- Closes the seam between the lower and upper shell of an outdoor robot: it turns rain back, centres the removable upper shell and takes its screws.
- Datum: the seam line on the shell's outer face, at the middle of a straight side; x along it, z up.
- The lower shell is 3.5 mm ABS that leans outward 2.5° as it rises, and ends at z −2.2. The piece stays on it for good. Its rim carries a foam strip 3 mm thick, which the upper shell squeezes to 2.2 mm. Holes of 25 mm for the carrying handles pierce it at z −26, and the piece must stay above them.
- The upper shell is 3.5 mm ABS from z 0 up, leaning inward 7.3°. Its M4 screws come from outside at z 8, x ±80 and ±240.
- Each straight side is 640 mm long and takes two pieces. One shape should serve all four places.
- Inside, nothing may reach deeper than 14 mm from the outer face.
- 200 a year.

The two walls lean different ways, so the section has a kink at the seam, and the screw bosses stand on a slope. Printing in PA12 powder gives this without tools. The layers run along the length.

The piece is 319.8 mm long, half a side less 0.2 mm for adhesive in the joint. The screws lie 80 mm from either end, so the same piece, turned round, fits the other side.

From z −13 to the rim it is bonded to the lower shell over nearly 11 mm of height. Above, a 5 mm wall stands 16 mm over the seam, so water that passes the foam still has a step to climb. It stays 0.6 mm off the upper shell, enough to drop it on and still centre it.

At each screw a 10 mm boss bridges that gap, so tightening doesn't bend the ABS. The boss is 8 mm deep and takes an M4 insert 6 mm long.

CAD program (OpenSCAD, mm):

```openscad
// Seam rail side. The brief's datum lies at x = 0, y = 282, z = 254 here. The tub is the lower shell, and the cover the upper one.

$fn = 96;

HALF_W = 282;
SEAM_Z = 254;
SHOULDER_Z = 332;
SEAM_GAP = 2.2;
TUB_DRAFT = 2.5;
SHELL_WALL = 3.5;
SHOULDER_Y = 272;
SEAM_RAIL_L = 320;
SEAM_RAIL_T = 5;
SEAM_RAIL_Z = 241;
UPSTAND_TOP = 270;
UPSTAND_PLAY = 0.6;
SEAM_BOSS = [10, 8];  // diameter, length
INSERT = [5, 6];  // diameter, length
SEAM_SCREW_Z = 262;
SEAM_SCREWS_X = [80, 240];

FLANK_LEAN = atan((HALF_W - SHOULDER_Y) / (SHOULDER_Z - SEAM_Z));
RIM_Z = SEAM_Z - SEAM_GAP;
eps = 0.01;

// How far the tub's draft has drawn its walls in at that height.
function drawn_in(z) = (SEAM_Z - z) * tan(TUB_DRAFT);

// The y of the tub's and the cover's side walls at a height, moved in by inset.
function tub_y(z, inset = 0) = HALF_W - drawn_in(z) - inset / cos(TUB_DRAFT);
function cover_y(z, inset = 0) = HALF_W - (z - SEAM_Z) * tan(FLANK_LEAN) - inset / cos(FLANK_LEAN);

// The rail's section in y and z: the tub's part up to its rim, then the upstand behind the cover's wall.
module section() {
    outer = SHELL_WALL;
    inner = SHELL_WALL + SEAM_RAIL_T;
    polygon([
        [tub_y(SEAM_RAIL_Z, outer), SEAM_RAIL_Z],
        [tub_y(RIM_Z, outer), RIM_Z],
        [cover_y(RIM_Z, outer + UPSTAND_PLAY), RIM_Z],
        [cover_y(UPSTAND_TOP, outer + UPSTAND_PLAY), UPSTAND_TOP],
        [cover_y(UPSTAND_TOP, inner + UPSTAND_PLAY), UPSTAND_TOP],
        [cover_y(RIM_Z, inner + UPSTAND_PLAY), RIM_Z],
        [tub_y(RIM_Z, inner), RIM_Z],
        [tub_y(SEAM_RAIL_Z, inner), SEAM_RAIL_Z]
    ]);
}

// Places at the seam screws on the inside of the cover's wall, with z out of the cover.
module at_seam_screws() {
    for (x = SEAM_SCREWS_X)
        translate([x, cover_y(SEAM_SCREW_Z), SEAM_SCREW_Z])
            rotate([FLANK_LEAN - 90, 0, 0])
                translate([0, 0, -SHELL_WALL])
                    children();
}

difference() {
    union() {
        translate([0.1, 0, 0])  // the joints are filled with the adhesive
            rotate([90, 0, 90])
                linear_extrude(SEAM_RAIL_L - 0.2)
                    section();
        at_seam_screws()
            translate([0, 0, -SEAM_BOSS[1]])
                cylinder(d = SEAM_BOSS[0], h = SEAM_BOSS[1]);
    }
    at_seam_screws()
        translate([0, 0, -INSERT[1] - 1])
            cylinder(d = INSERT[0], h = INSERT[1] + 1 + eps);
}
```
